A dark collar closes the neck of a robot's body, under its head cover, and carries the head's units. Datum: the frame's top plate and the robot's axis, front is −y.

- It stands on six M4 posts, 50 mm high: (±115, −92), (±107, 22), (±58, 128).
- The body's neck ends 39 mm up. Its seat has a radius of 196.7 mm there and widens 1° downward.
- The chest has a recess to close, 172 mm wide, down to −98 mm. Above the plate it flares, to about 230 mm wide at 38 mm. In it sits a sensor bezel, 110 × 113 mm, centred at −18.5 mm.
- The head cover's rim, radius 171.5 mm, rests at 60 mm.
- A camera pod stands at the front, on a bracket. Its chin crosses the collar's rim at 54 mm.
- M4 fixings for brackets: (±20, −104), (±36, −14), (±36, 92).
- Two 20 mm switch bodies pass at (±24, 123), cables at (0, −72), (0, 31) and (±72, −10).
- Drinks spilt above mustn't reach the electronics below. Air there reaches 60 °C.
- 1,500 a year.

One moulding does the whole job: a ring round the neck, a floor for the units and a tongue down the chest. Split up, it would put a seam just where the body's neck meets the recess. PC-ABS keeps its stiffness better than ABS in the warm air, and is coloured through.

The wall is 3 mm. The floor lies on the posts, with its top 7 mm below the rim, so it forms a shallow dish. Collars 3 mm high round the switch and cable ports keep a spill out of them, and a notch in the front rim lets it run off. The switches get 32 mm ports, because they enter at a slant.

The tongue follows the seat's 1° taper, which also lets it draw upward from the mould. It laps at least 6 mm behind the recess's edge. Its window, 102 × 105 mm, leaves the bezel a 4 mm border; a slide in the mould forms it. The sprue stands where the cable hole at (0, 31) is then drilled.

CAD program (build123d, mm):

```python
"""Top band. z counts from the ground: the frame's top plate, the brief's datum, lies at z = 836."""

import functools
import math
from build123d import *

WALL = 3
DRAFT = 1
BLEND = WALL / 2
ROOT_BLEND = 0.75
RECESS_X = 86
BAND_LOW, BAND_CREASE, BAND_RIM, BAND_FLOOR, TONGUE_LOW = 866, (196, 878), (172, 896), 889, 730
BEZEL_W = 110
BEZEL_LOW = 761
BEZEL_HIGH = 874
BEZEL_LAP = 4
SPACERS = [(s * x, y) for x, y in ((115, -92), (107, 22), (58, 128)) for s in (-1, 1)]  # front, middle and rear pairs
PORT_COLLAR = 3
BUTTON_X = 24
CAMERA_SCREWS = ((-20, -104), (20, -104))
CLEAR_M4 = 4.5
X, Y, Z = Vector(1, 0, 0), Vector(0, 1, 0), Vector(0, 0, 1)
ON = (Align.CENTER, Align.CENTER, Align.MIN)


def tan(degrees):
    return math.tan(math.radians(degrees))


def facing(at, way, x_dir=None):
    """A place whose z points that way."""
    way = Vector(way)
    return Plane(origin=at, z_dir=way, x_dir=x_dir or (X if abs(way.X) < 0.5 else Y.cross(way))).location


def front(y):
    """A sketch plane at y, seen from the front: x across, z up."""
    return Plane.XZ.offset(-y)


def peg(at, way, d, length, draft=0.0):
    """A round peg that starts with diameter d and widens by its draft."""
    plane = Plane(facing(at, way))
    return Solid.make_cone(d / 2, d / 2 + length * tan(draft), length, plane) if draft else Solid.make_cylinder(d / 2, length, plane)


def flared(w, h, corner, z, y0, y1, draft, x=0.0):
    """A rounded block along y that is w by h at y0 and grows by its draft toward y1."""
    grow = abs(y1 - y0) * tan(draft)
    with BuildPart() as block:
        for y, more in ((y0, 0), (y1, grow)):
            with BuildSketch(front(y)):
                with Locations((x, z)):
                    RectangleRounded(w + 2 * more, h + 2 * more, corner + more)
        loft(ruled=True)
    return block.part


def tongue_radius(z, inset=0.0):
    return BAND_CREASE[0] - inset + (BAND_CREASE[1] - z) * tan(DRAFT)


def band_body(inset=0.0):
    """The black band's outer body or its room."""
    low = TONGUE_LOW - 40
    crease, brink, foot = (BAND_CREASE[0] - inset, BAND_CREASE[1] - 0.45 * inset), (BAND_RIM[0] - 4.2 + inset, BAND_RIM[1] - inset), (BAND_RIM[0] - 4.7 + inset, BAND_FLOOR - inset)
    rim = [brink] if inset else [BAND_RIM, brink]
    with BuildPart() as band:
        with BuildSketch(Plane.XZ) as section:
            with BuildLine():
                RadiusArc(crease, rim[0], -90)
                Polyline(*rim, foot, (0, foot[1]), (0, low), (tongue_radius(low, inset), low), crease)
            make_face()
            for corner, radius in ((crease, WALL), (brink, BLEND), (foot, BLEND + WALL)) if inset else ((foot, WALL),):
                fillet(section.vertices().sort_by_distance(corner)[0], radius)
        revolve(axis=Axis.Z)
    return band.part


def chin_notch(wall=0.0):
    """The dip in the band's rim under the pod's chin."""
    with BuildPart() as notch:
        for z, nose, back, more in ((BAND_FLOOR - wall, 13, 28, 0.4 * wall), (BAND_RIM[1] + 1, 20, 40, 1.5 * wall)):
            with BuildSketch(Plane.XY.offset(z)):
                Polygon((-nose - more, -184 - more), (nose + more, -184 - more), (back + more, -159 + more), (-back - more, -159 + more), align=None)
        loft(ruled=True)
    return notch.part


@functools.cache
def band_room():
    with BuildPart() as room:
        add(band_body(WALL))
        add(chin_notch(WALL), mode=Mode.SUBTRACT)
    return room.part


def bezel_window(grow=0.0, y0=-170, y1=-230):
    return flared(BEZEL_W - 2 * BEZEL_LAP + 2 * grow, BEZEL_HIGH - BEZEL_LOW - 2 * BEZEL_LAP + 2 * grow, 5 + grow, (BEZEL_LOW + BEZEL_HIGH) / 2, y0, y1, DRAFT)


FRAME_FEET = [(x, y) for x in (-36, 36) for y in (-14, 92)]
BAND_EYE, BAND_EYE_Y = 16, 31
BAND_PORTS = ((-BUTTON_X, 123, 32), (BUTTON_X, 123, 32), (-72, -10, 14), (72, -10, 14), (0, -72, 24))  # x, y, diameter: buttons and cables


def tongue_outline():
    """The tongue as seen from the front, drawn through the band's wall."""
    half = RECESS_X + 9
    with BuildPart() as prism:
        with BuildSketch(front(-120)):
            Polygon((-half + 3, TONGUE_LOW), (half - 3, TONGUE_LOW), (half + 2, 845), (half + 24, BAND_LOW + 1), (-half - 24, BAND_LOW + 1), (-half - 2, 845), align=None)
        extrude(amount=150)
    return prism.part


drilled = True

with BuildPart() as band:
    add(band_body())
    with BuildPart(mode=Mode.INTERSECT):  # the ring and, at the front, the tongue
        with Locations((0, 0, BAND_LOW)):
            Box(420, 420, 40, align=ON)
        add(tongue_outline())
    add(band_room(), mode=Mode.SUBTRACT)
    add(bezel_window(), mode=Mode.SUBTRACT)
    add(chin_notch(), mode=Mode.SUBTRACT)
    with Locations((0, 0, BAND_FLOOR)):
        with Locations(*SPACERS, *CAMERA_SCREWS, *FRAME_FEET):
            Cylinder(CLEAR_M4 / 2, 10, mode=Mode.SUBTRACT)
    for x, y, d in (*BAND_PORTS, (0, BAND_EYE_Y, BAND_EYE + 2)):  # collars keep a spill from the ports; it runs off by the notch under the pod
        add(peg((x, y, BAND_FLOOR), Z, d + 4, PORT_COLLAR, -2 * DRAFT) - peg((x, y, BAND_FLOOR), Z, d, PORT_COLLAR, 2 * DRAFT))
        roots = band.edges(Select.LAST).filter_by_position(Axis.Z, BAND_FLOOR - 0.1, BAND_FLOOR + 0.1).sort_by(SortBy.LENGTH)
        fillet(roots if (x, y, d) not in BAND_PORTS else roots[-1], ROOT_BLEND)
    add([peg((x, y, BAND_FLOOR), -Z, d, WALL) for x, y, d in BAND_PORTS], mode=Mode.SUBTRACT)
    if drilled:  # takes the sprue away, and passes the screen's cable
        add(peg((0, BAND_EYE_Y, BAND_FLOOR), -Z, BAND_EYE, WALL), mode=Mode.SUBTRACT)

result = band.part
```
